A pipe crawler drives three wheels a side through a row of spur gears. This gear sits on a wheel axle and passes torque between axle and row. Distances run inward from the inner face of the axle's outer bearing.

- Axle: 15 mm, with a round-ended 5 x 5 x 10 mm parallel key seated 3 mm deep.
- Bearing: its inner ring, 15 to 20 mm in diameter, is the gear's outer stop. The outer ring stands still.
- Retaining ring on the axle: its face at 11.5 mm is the inner stop.
- Mating idler: module 1.5, 27 teeth, 20 degrees, centres 37.5 mm apart, teeth from 1.5 to 11.5 mm.
- Assembly: the gear enters on its axle through a 38 mm hole.
- Torque: 7 N m running, 15 N m peak, both ways, in grease.
- 1,200 a year.

Centres of 37.5 mm with a 27-tooth idler leave 23 teeth. That makes the gear 37.5 mm across the tips, which just passes the 38 mm hole.

At 15 N m the tooth force is 15/0.01725 = 870 N. Over a 10 mm face that bends the tooth root at about 175 MPa, easy for hardened 42CrMo4. The key presses on the keyway with 2,000 N over some 10 mm², or 200 MPa, which is a second reason for hard steel. The blank is turned, hobbed and broached, then hardened and ground in the bore.

A 19 mm collar stands 1.5 mm proud of the teeth. It touches only the bearing's inner ring and keeps the teeth off the outer one. The keyway reaches 9.8 mm from the axis, so it cuts through this collar; under the teeth 5.6 mm of metal remains. The teeth are 0.12 mm thinner than half the pitch, for backlash.

CAD program (CadQuery, mm):

```python
"""Axle gear. z counts outward from the crawler's middle plane; the inner face of the axle's outer bearing is at z = 45."""

from math import acos, cos, degrees, pi, radians, sin, tan
import cadquery as cq

BAY_W = 90
MODULE = 1.5
AXLE_TEETH = 23
BACKLASH = 0.12
GEAR_OUT, GEAR_W = 33.5, 10
GEAR_HUB = 19
AXLE_D = 15
BEARING_OUT = BAY_W / 2
GEAR_KEY = (5, 5, 10, 3)


def polar(r, angle):
    return r * cos(radians(angle)), r * sin(radians(angle))


def keyway_top(key, d):
    return d / 2 - key[3] + key[1] + 0.3


def keyway(key, d):
    """The broached keyway of a hub, on the +X side."""
    return cq.Workplane("XY").box(keyway_top(key, d), key[0], 400, centered=(False, True, True))


def involute(module, teeth, backlash):
    """(radius, half angle of a tooth) at the foot, middle and tip of a 20 degree flank, and the root radius."""
    pitch = module * teeth / 2
    pressure = radians(20)
    base, tip, root = pitch * cos(pressure), pitch + module, pitch - 1.25 * module
    foot = max(base, root + 0.45 * module)
    half = [(r, pi / 2 / teeth - backlash / 2 / pitch + tan(pressure) - pressure - tan(acos(base / r)) + acos(base / r)) for r in (foot, (foot + tip) / 2, tip)]
    return [(r, degrees(a)) for r, a in half], root


def teeth_outline(module, teeth, backlash, z):
    """A gear's outline at height z, with a tooth on +X."""
    flank, root = involute(module, teeth, backlash)
    step = 360 / teeth
    outline = cq.Workplane("XY", origin=(0, 0, z)).moveTo(*polar(flank[0][0], -flank[0][1]))
    for middle in (k * step for k in range(teeth)):
        rising, falling = ([polar(r, middle + s * a) for r, a in flank] for s in (-1, 1))
        outline = (
            outline.threePointArc(rising[1], rising[2])
            .threePointArc(polar(flank[2][0], middle), falling[2])
            .threePointArc(falling[1], falling[0])
            .threePointArc(polar(root, middle + step / 2), polar(flank[0][0], middle + step - flank[0][1]))
        )
    return outline.close()


# the hub bears on the inner ring
hub = cq.Workplane("XY", origin=(0, 0, GEAR_OUT)).circle(GEAR_HUB / 2).extrude(BEARING_OUT - GEAR_OUT)

gear = (
    teeth_outline(MODULE, AXLE_TEETH, BACKLASH, GEAR_OUT)
    .extrude(GEAR_W)
    .union(hub)
    .faces(">Z")
    .workplane(origin=(0, 0, BEARING_OUT))
    .hole(AXLE_D)
    .faces(">Z")
    .edges(cq.selectors.RadiusNthSelector(0))
    .chamfer(0.3)
    .cut(keyway(GEAR_KEY, AXLE_D))
)

result = gear
```
